This is the shelf along the left wall of a laser cutter that carries one gantry rail. 200 a year.

Datum: the cabinet's lower front left corner. Wall face x = 1.2; cross ties at y = 50 and y = 880; rail seat at z = 387. The shelf may reach x = 115, because the laser head's lens tube comes down beside it as far left as x = 117.

- Rail: 12 wide, on x = 72, ten M3 screws every 75 mm from y = 105.5 to 780.5. It carries 20 N and must stay straight.
- End stops: M5 screws at x = 83, y = 110 and 776.
- Belt idler's bracket: M4 at x = 63 and 77, y = 64.
- Drive bearing block, tapped from below: M4 at x = 61, y = 843 and 867.
- Two upright lift screws at x = 101, y = 205 and 605. Their bearing housings, 27 across, hang through the shelf by flanges on top, with M4 screws through 5.5 mm holes 32 mm in front and behind. The housings must be able to shift about 1 mm.

The rail stands 71 mm out from the wall, so the shelf is a bracket along its whole length. In 3 mm steel, counting only 150 mm of length, 20 N bends it about 0.03 mm. That thickness also gives an M3 thread six turns, so the rail needs no nuts.

It is one sheet of DC01, 830 long, laser cut and folded once: a 35 mm leg down the wall for welding, and a shelf out to x = 115. The ten rail holes are drilled and tapped after welding, because weld heat would pull earlier ones out of line.

M4 and M5 are too coarse for 3 mm, so idler, lift housings and stops get clinch nuts in 5.4 and 6.4 mm holes. The bearing block has its own threads and gets plain 4.5 mm holes.

Each lift housing sits in a 29 mm wide notch, open to the edge, which leaves 1 mm all round for setting it to its screw. Its M4 screws, held by their clinch nuts, stop it a little sooner: in the flange's 5.5 mm holes it can shift 0.75 mm each way, 1.5 mm in all.

The model, in CadQuery:

```python
"""Left ledge."""

import cadquery as cq

SKIN = 1.2
HEAVY = 3
CLEAR = {2.5: 2.9, 3: 3.4, 4: 4.5, 5: 5.5, 6: 6.6, 8: 9, 10: 11}
CLINCH = {3: 4.2, 4: 5.4, 5: 6.4}  # holes for self-clinching nuts, wherever the sheet is thinner than the screw
FIELD, OVERRUN = (900, 600), 6  # the stops stand so far outside the field
Y_TRAVEL = FIELD[1] + 2 * OVERRUN
BED_X, BED_Y = 585, 405
LEDGE_Z, LEDGE_Y, LEDGE_EDGE = 387, (50, 880), 470
Y_RAIL_X, Y_BELT_X = 513, 544
RAIL_PITCH = 25
Y_RAIL = 700
BLOCK = (45.4, 27, 13)
STOP_ASIDE, STOP_REACH = 11, BLOCK[0] / 2 + 8.5 / 2
GIRDER_Y = (18, 58)
GIRDER_MID = sum(GIRDER_Y) / 2
Y_IDLER_Y = 64
Y_DRIVE_Y = 855
Y_IDLER_SLOTS, Y_BEARING_X, BEARING_SCREW = (22, 36), 524, 12
LIFT_X = 484
LIFT_Y = 200
SIDES = (-1, 1)
LIFTS = [(BED_X - LIFT_X, BED_Y + b * LIFT_Y) for b in SIDES]
HOUSING_D = 28
HOUSING_SCREW = 32


def rail_holes(length, every=1):
    return [(k + 0.5) * RAIL_PITCH - length / 2 for k in range(0, length // RAIL_PITCH, every)]


HOUSING_SCREWS = [(x, y + s * HOUSING_SCREW) for x, y in LIFTS for s in SIDES]
Y_RAIL_SCREWS = [(BED_X - Y_RAIL_X, BED_Y + GIRDER_MID + y) for y in rail_holes(Y_RAIL, 3)]
Y_STOPS = [(BED_X - (Y_RAIL_X - STOP_ASIDE), BED_Y + GIRDER_MID + e * (Y_TRAVEL / 2 + STOP_REACH)) for e in SIDES]
Y_IDLER_SCREWS = [(BED_X - (Y_BELT_X - u), Y_IDLER_Y) for u in Y_IDLER_SLOTS]
Y_BEARING_SCREWS = [(BED_X - Y_BEARING_X, Y_DRIVE_Y + e * BEARING_SCREW) for e in SIDES]


def make_left_ledge():
    low, edge = LEDGE_Z - 35, BED_X - LEDGE_EDGE
    bend = 2 * HEAVY  # outer radius of the fold
    notch = HOUSING_D + 1
    return (
        cq.Workplane("XZ", origin=(0, LEDGE_Y[0], 0))
        .moveTo(SKIN, low)
        .lineTo(SKIN, LEDGE_Z - bend)
        .tangentArcPoint((SKIN + bend, LEDGE_Z), relative=False)
        .lineTo(edge, LEDGE_Z)
        .lineTo(edge, LEDGE_Z - HEAVY)
        .lineTo(SKIN + bend, LEDGE_Z - HEAVY)
        .tangentArcPoint((SKIN + HEAVY, LEDGE_Z - bend), relative=False)
        .lineTo(SKIN + HEAVY, low)
        .close()
        .extrude(LEDGE_Y[0] - LEDGE_Y[1])
        .copyWorkplane(cq.Workplane("XY", origin=(0, 0, LEDGE_Z)))
        .pushPoints(Y_RAIL_SCREWS)
        .hole(3)
        .pushPoints(Y_IDLER_SCREWS + HOUSING_SCREWS)
        .hole(CLINCH[4])
        .pushPoints(Y_STOPS)
        .hole(CLINCH[5])
        .pushPoints(Y_BEARING_SCREWS)
        .hole(CLEAR[4])
        .pushPoints([(x + notch / 2, y) for x, y in LIFTS])
        .slot2D(2 * notch, notch)
        .cutBlind(-HEAVY)
    )


result = make_left_ledge()
```
